Right wall of a climbing robot's lower body; 4 a year, dry hall. Inner face 21.5 mm from the slewing axis. Positions are (y, z) from that axis and the ring's mid-plane.

M2.5 screws into parts inside: y -42.25, -18.25, -7.75 at z -54; y 7 at z -51, -60.5, -75; y -41 and 42.5 at z -29, -35; (-34.3, -31.5), (-34.3, -47.7), (-41.5, -72).

An outside ledge at z -90 is screwed through at y -42.25, -18.25, 43 and into this wall at -28, -3, 21, 31.

The ring's base presses 0.9 kN on the top edge, z -26, y ±10, with M3 screws at y -7.5, 0, 7.5, z -29.5. A post of the base also stands on that edge, y 22 to 26, and takes load when the base tilts.

Standing through, centred 18.9 mm out at y -22.9: a wheel 27.8 x 8 at z -41, a 16 mm boss down to -50.2, a 25.2 mm pinion down to -27.7.

A finger needs the foot open from y -0.3 to 10.1, up to z -88.8. Foot no lower than -94.

Everything here is a hole or an edge in one plane, so it is routed from 3 mm 6061-T6 sheet, outside upward. The base's 0.9 kN rests on about 60 mm² of top edge, 15 MPa. Were all of it to tilt onto the post, the 6 mm strip over the rear opening, 22 mm long and held at both ends, would bend at about 150 MPa. The sheet yields at 240 MPa, so a stronger alloy gains nothing.

The wall is 92 mm long and ends at z -93.5. One stepped notch, open at the top, clears pinion, boss and wheel together, so the finished gearbox can enter sideways. It follows their outlines closely to keep metal for the M3 thread at y -7.5.

The rest is lightened. Four upright slots, 4.5 to 5 mm wide, leave ribs of at least 5.5 mm under the notch; behind it, two diagonal bars brace a larger opening. Inside corners have a radius of at least 1.6 mm for the cutter. The M3 holes and four ledge holes are threaded in the plate.

The part in FreeCAD (millimetres):

```python
"""Slotted side plate. The slewing wheel, its pinion and the drive block stand out through the notch."""

import math
import FreeCAD as App
import Part
from FreeCAD import Vector

CLEAR = {2: 2.4, 2.5: 2.9, 3: 3.4, 4: 4.5}
SUNK_HEAD = 2.24  # ISO 10642, times the thread
LINK_T = 3
BAR_Y, LINER_T = 50, 2.5  # half length of the crossbar
OUTER_Y = BAR_Y + LINER_T
INNER_Y = OUTER_Y + LINK_T
LOWER_FINGER_Y = 4.9
FINGER_W = 9
FINGER_ROOM = 0.7
WHEEL_TEETH, WHEEL_SHIFT = 25, 0.4  # the worm wheels' profile shift, in modules, thickens their teeth at the root
WHEEL_W = 6.5
WORM_Y = -(INNER_Y - WHEEL_W / 2)
TURN_MODULE, TURN_WORM, TURN_WHEEL_W = 1, 12, 8
SPUR_MODULE = 0.9
PINION_TEETH = 26
MAIN_TEETH = 40
PINION_X = (TURN_WORM + TURN_MODULE * (WHEEL_TEETH + 2 * WHEEL_SHIFT)) / 2
PINION_Y = -math.sqrt((SPUR_MODULE * (PINION_TEETH + MAIN_TEETH) / 2) ** 2 - PINION_X**2)
TURN_Z = -41  # the slewing worm's axis
SERVO_FACE, SERVO_STEP, SERVO_BODY = 2.5, 6, 30
SERVO_BACK = SERVO_FACE + 2 * SERVO_STEP + SERVO_BODY
PLATE_CROSS = (-9.5, 10, 34, 44.5)
SHORT_CROSS = (10, 19.5, 34)
LOWER_HORN = -48.5
TURN_HORN = 1.5  # the slewing servo stands upright in the rear half of the lower frame
FRONT_MID, BACK_MID = SERVO_FACE + SERVO_STEP / 2, SERVO_BACK - SERVO_STEP / 2  # the plates' middles behind the horn
FRAME_X = 21.5
LOWER_T = 3
LOWER_TOP, LOWER_FOOT, LOWER_FRONT, LOWER_REAR = -26, -93.5, -45.5, 46.5
CATCH_Z = LOWER_HORN - BACK_MID
TIE_Y = 43
CATCH_THROUGH = (WORM_Y + PLATE_CROSS[1], WORM_Y + PLATE_CROSS[2], TIE_Y)
CATCH_TAPPED = (-28, -3, 21, 31)
FINGER_WAY = -88.8  # the top of the ramp finger's notch in a side plate, behind the catch strip
SPARE_D = 2
LOWER_SPARE = [(-24.5, -53.5), (7, -40), (43, -49), (43, -60), (43, -70)]
LUG_T = 5
LUG_FRONT = -37.5
LUG_REAR = 40
LUG_HOLES = (-29, -35)
FRONT_T = 7
TAB_HOLES = (-7.5, 0, 7.5)
TAB_Z = -29.5
BLOCK_TOP = -28
BLOCK_FOOT = -50.2
BLOCK_HOLES = [(-34.3, -31.5), (-34.3, -47.7)]
WHEEL_SLOT = TURN_WHEEL_W + 0.4
COVER_HOLE = (-41.5, -72)
X = Vector(1, 0, 0)
SIDES = (-1, 1)


def bore(plate, points, d):
    return plate.cut([Part.makeCylinder(d / 2, LOWER_T, Vector(FRAME_X, y, z), X) for y, z in points])


def countersink(plate, points, d):
    plate = bore(plate, points, CLEAR[d])
    depth = d * (SUNK_HEAD - 1) / 2
    base = FRAME_X + LOWER_T - depth
    return plate.cut([Part.makeCone(d / 2, d * SUNK_HEAD / 2, depth, Vector(base, y, z), X) for y, z in points])


def outline(points, radius=0):
    """A polygon's face. A point may carry a corner radius of its own."""
    corners = [Vector(FRAME_X, p[0], p[1]) for p in points]
    bends = []  # start, middle and end of each corner's arc
    for i, (p, corner) in enumerate(zip(points, corners)):
        r = p[2] if len(p) > 2 else radius
        if not r:
            bends.append((corner, None, corner))
            continue
        a = (corners[i - 1] - corner).normalize()
        b = (corners[(i + 1) % len(corners)] - corner).normalize()
        half = a.getAngle(b) / 2
        reach = r / math.tan(half)
        middle = corner + (a + b).normalize() * (r / math.sin(half) - r)
        bends.append((corner + a * reach, middle, corner + b * reach))
    edges = []
    for i, (start, middle, end) in enumerate(bends):
        edges.append(Part.LineSegment(bends[i - 1][2], start).toShape())
        if middle is not None:
            edges.append(Part.Arc(start, middle, end).toShape())
    return Part.Face(Part.Wire(edges))


def cross(y0, y1, z0, z1, bar=5.5):
    """The four windows that two diagonal bars leave of a rectangle."""
    y, z, a, b = (y0 + y1) / 2, (z0 + z1) / 2, (y1 - y0) / 2, (z1 - z0) / 2
    aside, above = bar / 2 * math.sqrt(a**2 + b**2) / b, bar / 2 * math.sqrt(a**2 + b**2) / a
    ends = [[(y, z + s * above), (y - a + aside, z + s * b), (y + a - aside, z + s * b)] for s in SIDES]
    return ends + [[(y + s * aside, z), (y + s * a, z - b + above), (y + s * a, z + b - above)] for s in SIDES]


REAR_CROSS = cross(11, 39.5, -86, -32)
FRONT_SLOTS = [(-35, 5), (-24.5, 4.5), (-14, 5), (-3.5, 5)]  # y, width
WINDOW_R = 1.6
LOWER_SUNK = [(WORM_Y + y, LOWER_HORN - FRONT_MID) for y in PLATE_CROSS[1:]] + [(TURN_HORN + FRONT_MID, TURN_Z - y) for y in SHORT_CROSS]
LUG_SCREWS = [(y, z) for y in (LUG_FRONT - FRONT_T / 2, LUG_REAR + LUG_T / 2) for z in LUG_HOLES]


def lower_side(top_edge, windows):
    front, rear = [LOWER_FINGER_Y + end * (FINGER_W / 2 + FINGER_ROOM) for end in SIDES]
    finger_way = [(rear, LOWER_FOOT), (rear, FINGER_WAY, WINDOW_R), (front, FINGER_WAY, WINDOW_R), (front, LOWER_FOOT)]
    plate = outline([(LOWER_FRONT, LOWER_TOP), *top_edge, (LOWER_REAR, LOWER_TOP), (LOWER_REAR, LOWER_FOOT), *finger_way, (LOWER_FRONT, LOWER_FOOT)]).extrude(X * LOWER_T)
    plate = plate.cut([outline(window, WINDOW_R).extrude(X * LOWER_T) for window in windows])
    plate = countersink(plate, LOWER_SUNK + [COVER_HOLE], 2.5)
    plate = bore(plate, LUG_SCREWS + BLOCK_HOLES + [(y, CATCH_Z) for y in CATCH_THROUGH], CLEAR[2.5])
    plate = bore(plate, [(y, CATCH_Z) for y in CATCH_TAPPED], 2.5)
    plate = bore(plate, [(y, TAB_Z) for y in TAB_HOLES], 3)
    return bore(plate, LOWER_SPARE, SPARE_D)


front, rear, high, low = PINION_Y - 8.2, PINION_Y + 7.8, TURN_Z + WHEEL_SLOT / 2 + 0.3, TURN_Z - WHEEL_SLOT / 2 - 0.3
ahead, behind = PINION_Y - 14.6, PINION_Y + 14.9
notch = [(PINION_Y - 14.5, LOWER_TOP), (PINION_Y - 12.9, BLOCK_TOP - 0.3, WINDOW_R), (front, BLOCK_TOP - 0.3), (front, high), (ahead, high, WINDOW_R), (ahead, low, WINDOW_R),
         (front, low), (front, BLOCK_FOOT - 1, WINDOW_R), (rear, BLOCK_FOOT - 1, WINDOW_R), (rear, low), (behind, low, WINDOW_R), (behind, high + 2, 2), (PINION_Y + 12.6, high + 4.5), (PINION_Y + 12.6, LOWER_TOP)]
slots = [[(y + s * w / 2, z, w / 2 - 0.05) for s, z in ((-1, -58), (1, -58), (1, -85), (-1, -85))] for y, w in FRONT_SLOTS]

result = lower_side(notch, REAR_CROSS + slots)
Part.show(result)
```
